A 12 kg drone battery hangs in its bay from the piece that closes its top. Allow 2.5 g. We need 2,000 a year, two per aircraft. Datum: the case's centre; y toward the connector, in mm.

- Case: 222 x 122, screws at (±105, ±55).
- Bay: a seat each side from x 117 to 138, in a slot 39 wide, centred on y 0. A 5 mm latch bolt at y -28 reaches in to x 112, just above this piece.
- Connector: 88 x 21, on top at y 75, with 4 mm shoulder screws at x ±39.5. It must float 1.2 every way. A 62 x 13 shroud enters it from below.
- Battery manager: M3 at (±68, ±32).
- Lifting handle: M5 at x ±85, y 0.
- Cables up to 9 mm pass at x -30, 0 and 30, y 0.

None of the neighbours needs more than a flat face, so it is a 2 mm sheet of 5052-H32, laser-cut and anodised.

Two wings, 36 mm wide and 279 mm over their tips, rest on the seats. At 2.5 g each carries 147 N, about 16.5 mm out from the case. That is 2.4 N m on a section modulus of 24 mm³, or about 100 MPa, roughly half the sheet's yield.

Beside each wing an ear runs out to x 116, so the latch bolt overlaps it by 4 mm and the pack can't jump.

A nose 100 mm wide reaches y 91 to carry the connector. Its shoulder screws have 6.4 mm holes, which give the 1.2 mm of float. The 67 x 18 mm opening leaves 2.5 mm round the shroud. Three 16 mm holes pass the cables.

The part in CadQuery (millimetres):

```python
"""Pack plate."""

import cadquery as cq

PACK_W = 222
PACK_L = 122
PACK_PLATE_T = 2
PACK_WING_SPAN, PACK_WING_W, PACK_NOSE, PACK_NOSE_W = 279, 36, 91, 100
PACK_PORT_X, PACK_PORT_Y = 105, 55
PACK_PLUG_Y = 75
HANDLE_SPAN = 170
PLUG_FLOAT = 1.2
SHOULDER_D = 4
PACK_LATCH_Y, PACK_EAR_L, PACK_EAR_W = 28, 5, 7  # a sprung bolt on each side of the bay snaps over an ear of this plate
SHROUD_W = 62
SHROUD_L = 13


def both_sides(points):
    return [(s * x, y) for x, y in points for s in (1, -1)]


def four(x, y):
    return [(x, y), (-x, y), (-x, -y), (x, -y)]


def mirrored(half):
    """A whole outline from its half on +u."""
    return [*half, *[(-p[0], *p[1:]) for p in half[::-1] if p[0]]]


CLEAR = {2: 2.4, 3: 3.4, 4: 4.5, 5: 5.5, 6: 6.6, 8: 8.4}
PACK_PORTS = four(PACK_PORT_X, PACK_PORT_Y)
BMS_SCREWS, CELL_LEAD_X = four(68, 32), 30
PLUG_SCREW_X, HANDLE_FEET = 39.5, both_sides([(HANDLE_SPAN / 2, 0)])
PLUG_OPENING = (SHROUD_W + 5, SHROUD_L + 5, 3)

x, y, wing, nose = PACK_W / 2, PACK_L / 2, PACK_WING_W / 2, PACK_NOSE_W / 2
ear = [(x, -PACK_LATCH_Y - PACK_EAR_W, 2), (x + PACK_EAR_L, -PACK_LATCH_Y - PACK_EAR_W, 2), (x + PACK_EAR_L, -wing, 0.5)]
outline = mirrored([(x, -y, 6), *ear, (PACK_WING_SPAN / 2, -wing, 6), (PACK_WING_SPAN / 2, wing, 6), (x, wing, 2), (x, y, 6), (nose, y, 3), (nose, PACK_NOSE, 6)])

plate = cq.Workplane("XY").polyline([p[:2] for p in outline]).close().extrude(PACK_PLATE_T)
for r in (6, 3, 2, 0.5):
    corners = [p[:2] for p in outline if p[2] == r]
    plate = (
        plate.edges("|Z")
        .filter(lambda e: (round(e.Center().x, 3), round(e.Center().y, 3)) in corners)
        .fillet(r)
    )

opening_w, opening_l, opening_r = PLUG_OPENING
opening = (
    cq.Workplane("XY", origin=(0, PACK_PLUG_Y, 0))
    .rect(opening_w, opening_l)
    .extrude(PACK_PLATE_T)
    .edges("|Z")
    .fillet(opening_r)
)

holes = (
    cq.Workplane("XY")
    .pushPoints(PACK_PORTS)
    .circle(CLEAR[4] / 2)
    .extrude(PACK_PLATE_T)
    .pushPoints(HANDLE_FEET)
    .circle(CLEAR[5] / 2)
    .extrude(PACK_PLATE_T)
    .pushPoints(BMS_SCREWS)
    .circle(CLEAR[3] / 2)
    .extrude(PACK_PLATE_T)
    .pushPoints(both_sides([(PLUG_SCREW_X, PACK_PLUG_Y)]))
    .circle(SHOULDER_D / 2 + PLUG_FLOAT)
    .extrude(PACK_PLATE_T)
    .pushPoints([*both_sides([(CELL_LEAD_X, 0)]), (0, 0)])
    .circle(8)
    .extrude(PACK_PLATE_T)
)

result = plate.cut(holes).cut(opening)
```
